Six motor leads, each 1.8 mm across in soft insulation, enter a tilting cross tube through a window in its side, three turning each way along the bore, and they must not chafe while the tube swings 46° each way in flight. The tube is hard laminate, 9.96 mm outside and 7 mm inside, and the window is 14 mm long and 5.2 mm wide with 2 mm corners. Clamped hubs on the tube begin 10.9 mm from the window's middle; the part must stay in place when leads are pulled through it, and 4,000 are needed a year.

The leads rub on the window's cut edge, so I line it with soft silicone, compression moulded to the tube's curve. Three 1.8 mm leads in a triangle are 3.9 mm across. A lining 0.6 mm thick leaves an opening of 12.8 x 4 mm, which passes both bundles side by side; a thicker wall would pinch them.

To stay put without glue it buttons in. A flange reaches 1 mm past the window on the tube's outside, and a lip reaches 0.6 mm past it in the bore, each 0.6 mm thick. The lip is the smaller one, since it has to fold through the window. The flange ends 8 mm from the middle, clear of the hubs.

The mould parts on the tube's outside surface, and the lip stretches off the core.

The model, in build123d:

```python
"""Grommet. Lines the wire window, with a flange on the tube and a lip in its bore"""

from build123d import *

BEARING_BORE = 10
TUBE_PLAY = 0.04
TUBE_D = BEARING_BORE - TUBE_PLAY
TUBE_BORE = 7
WIRE_WINDOW, WIRE_WINDOW_R = (14, 5.2), 2
GROMMET_WALL, GROMMET_FLANGE, GROMMET_LIP = 0.6, 1, 0.6


def window_sketch(more=0.0):
    """The wire window, seen along x, so much larger all round."""
    with BuildSketch(Plane.YZ) as window:
        RectangleRounded(WIRE_WINDOW[0] + 2 * more, WIRE_WINDOW[1] + 2 * more, WIRE_WINDOW_R + more)
    return window.sketch


def window_patch(outside, bore, more):
    """What a tube of those sizes has within the window's outline, grown by more."""
    with BuildPart() as patch:
        with BuildSketch(Plane.XZ):
            Circle(outside / 2)
            Circle(bore / 2, mode=Mode.SUBTRACT)
        extrude(amount=WIRE_WINDOW[0], both=True)
        extrude(window_sketch(more).moved(Pos(-TUBE_BORE / 6, 0, 0)), -TUBE_D, mode=Mode.INTERSECT)
    return patch.part


with BuildPart() as grommet:
    add([window_patch(TUBE_D + 2 * GROMMET_WALL, TUBE_D, GROMMET_FLANGE), window_patch(TUBE_D, TUBE_BORE, 0), window_patch(TUBE_BORE, TUBE_BORE - 2 * GROMMET_WALL, GROMMET_LIP)])
    extrude(window_sketch(-GROMMET_WALL), -TUBE_D, mode=Mode.SUBTRACT)

result = grommet.part
```
